Job: close the right flank of a low indoor robot between its end covers. Positions are from the floor under the robot's centre, y rearward, z up.

- A steel frame's outer face lies 326 mm from the centreline. It has M4 threads at (y, z) −214, 72; −214, 158; −120, 200; 112, 200; 280, 200; 262, 85.
- The robot's side may reach 340 mm from the centreline.
- The end covers begin at y ±315, the deck at z 223. The end covers' corners, rounded to 115 mm, start on this cover: at y ±308 at its foot, running to ±290 at z 223. Ground clearance is 30 mm.
- A stop-button panel takes the front end from y −262 forward, between z 46 and 172. Its rim runs on behind the cover, 3 mm under the skin, to y −234 and from z 39 to 175. In front of y −175 a scanner slot sweeps down to z 180.
- Hoisting threads at y −190 and 235, z 48, must be reached with the cover on.
- The fanless electronics need 10 cm² of vents near y 185.
- 600 a year.

The skin stands several millimetres outside the frame, yet the cover must be screwed down hard. Vacuum-formed ABS, 3 mm thick, solves this with six conical dimples. Their 13 mm floors rest on the frame and sink the screw heads below the surface.

The face leans in 1.5° toward the top, from 340 mm at the foot. The ends stop at y ±314, which leaves a 1 mm seam.

All openings are trimmed after forming. Four slots of 50 × 6 mm give 11.7 cm² of vent. Two 22 mm holes let lifting studs reach the hoisting threads. The front end is cut back with 9 mm corners round the button panel, and the upper edge follows the scanner slot's sweep.

The screw holes are 5.5 mm for M4, which allows for the formed sheet's spread in size.

The part in CadQuery (millimetres):

```python
"""Right side cover."""

import math
import cadquery as cq

SIDES = (1, -1)  # left, right
LENGTH = 980
WIDTH = 680
SKIRT_Z, SKIRT_HALF_L = 30, 478
END_LEAN, SIDE_LEAN = 6, 1.5
BOW_R, CORNER_R = 600, 115
WALL = 3
SLOT_Z = 180
EAVE_Z = 223
SEAM = 1
COVER_SEAM_Y = 315  # end covers meet side covers
NOSE_EDGE_R = 6
RAMP_Y = -240
RAMP_R = 70
POCKET_DRAFT = 35
CORNER_NOTCH = [(350, 172), (324.5, 172), (316.5, 46), (350, 46)]  # (x, z) of the opening for the stop-button panel; only its heights are used here
CORNER_NOTCH_R, CORNER_NOTCH_Y = 9, -262  # its corner radius, and the y of its rear end
SIDE_SCREWS = [(-214, 72), (-214, 158), (-120, 200), (112, 200), (280, 200), (262, 85)]
DIMPLE_D = 13
VENT, VENT_PITCH, VENT_COUNT, VENT_AT = (50, 6), 12, 4, (185, 92)
HOIST_ACCESS_D = 22
FRAME_X = 324
HOIST_YS = (-190, 235)
SIDE_FRAME_SCREW_Z = 48
SHEET = 2


def polar(r, angle, about=(0, 0)):
    return (about[0] + r * math.cos(math.radians(angle)), about[1] + r * math.sin(math.radians(angle)))


def tan(angle):
    return math.tan(math.radians(angle))


CLEAR = {3: 3.4, 4: 4.5, 5: 5.5, 6: 6.6, 8: 9, 10: 11}  # ISO 273


def side_plane(x):
    """A workplane in (y, z) at that x, facing +x."""
    return cq.Workplane("YZ", origin=(x, 0, 0))


def plan_sizes(z, depth):
    """Half width, half length, the two radii, and the centres of the front bow and the front left corner."""
    w = WIDTH / 2 - (z - SKIRT_Z) * tan(SIDE_LEAN) - depth
    l = SKIRT_HALF_L - (z - SKIRT_Z) * tan(END_LEAN) - depth
    bow, corner = BOW_R - depth, CORNER_R - depth
    cx = w - corner
    return w, l, bow, corner, bow - l, (cx, bow - l - math.sqrt((bow - corner) ** 2 - cx ** 2))


def plan(z, depth=0):
    """The outline at that height, so far under the skin."""
    w, l, bow, corner, bow_y, (cx, cy) = plan_sizes(z, depth)
    turn = math.degrees(math.atan2(cy - bow_y, cx))
    meet, bulge = polar(corner, turn, (cx, cy)), polar(corner, turn / 2, (cx, cy))
    outline = cq.Workplane("XY", origin=(0, 0, z)).moveTo(-meet[0], meet[1])
    for s in SIDES:
        outline = (
            outline
            .threePointArc((0, -s * l), (s * meet[0], s * meet[1]))
            .threePointArc((s * bulge[0], s * bulge[1]), (s * w, s * cy))
            .lineTo(s * w, -s * cy)
            .threePointArc((s * bulge[0], -s * bulge[1]), (s * meet[0], -s * meet[1]))
        )
    return outline.close().val()


def skin(depth=0, z0=10, z1=260):
    return cq.Workplane(obj=cq.Solid.makeLoft([plan(z0, depth), plan(z1, depth)], True))


def dimple(d, under, height=40, draft=POCKET_DRAFT):
    """A cone that opens along z from its floor, or the room that it takes so far under the sheet."""
    floor = d + 2 * under * tan(45 - draft / 2)
    return cq.Solid.makeCone(floor / 2, floor / 2 + height * tan(draft), height, pnt=cq.Vector(0, 0, -under))


FRAME_FACE_X = FRAME_X + SHEET


def side_form(under):
    room = dimple(DIMPLE_D, under, 16)
    rooms = side_plane(FRAME_FACE_X + WALL).pushPoints(SIDE_SCREWS).eachpoint(lambda loc: room.moved(loc), True)
    return skin(under).cut(rooms)


def ramp(x0, x1):
    """The slot's floor, sweeping up to the deck."""
    centre = (RAMP_Y, SLOT_Z + RAMP_R)
    crest = (RAMP_Y + math.sqrt(RAMP_R ** 2 - (centre[1] - EAVE_Z) ** 2), EAVE_Z)
    return (
        side_plane(x0)
        .moveTo(*crest)
        .lineTo(LENGTH / 2, EAVE_Z)
        .lineTo(LENGTH / 2, 0)
        .lineTo(-LENGTH / 2, 0)
        .lineTo(-LENGTH / 2, SLOT_Z)
        .lineTo(RAMP_Y, SLOT_Z)
        .threePointArc(polar(RAMP_R, -60, centre), crest)
        .close()
        .extrude(x1 - x0)
        .edges(cq.selectors.NearestToPointSelector(((x0 + x1) / 2, *crest)))
        .fillet(NOSE_EDGE_R + 2)
    )


def side_outline(x0, x1):
    reach = COVER_SEAM_Y - SEAM
    eave = EAVE_Z - SEAM / 2
    limits = side_plane(x0).center(0, (SKIRT_Z + eave) / 2).rect(2 * reach, eave - SKIRT_Z).extrude(x1 - x0)
    top, foot = CORNER_NOTCH[0][1], CORNER_NOTCH[-1][1]
    notch = (
        side_plane(x0)
        .center(CORNER_NOTCH_Y - 50, (top + foot) / 2)
        .rect(100, top - foot)
        .extrude(x1 - x0)
        .edges("|X")
        .fillet(CORNER_NOTCH_R)
    )
    return ramp(x0, x1).intersect(limits).cut(notch)


def make_left_side_cover():
    depth = WIDTH - FRAME_X
    vents = (
        side_plane(FRAME_X)
        .pushPoints([(VENT_AT[0], VENT_AT[1] + k * VENT_PITCH) for k in range(VENT_COUNT)])
        .slot2D(*VENT)
        .extrude(depth)
    )
    hoist_holes = (
        side_plane(FRAME_X)
        .pushPoints([(y, SIDE_FRAME_SCREW_Z) for y in HOIST_YS])
        .circle(HOIST_ACCESS_D / 2)
        .extrude(depth)
    )
    screw_holes = side_plane(FRAME_X).pushPoints(SIDE_SCREWS).circle(CLEAR[5] / 2).extrude(depth)
    return (
        side_outline(FRAME_X - 5, WIDTH)
        .intersect(side_form(0))
        .cut(side_form(WALL))
        .cut(vents)
        .cut(hoist_holes)
        .cut(screw_holes)
    )


result = make_left_side_cover().mirror("YZ")
```
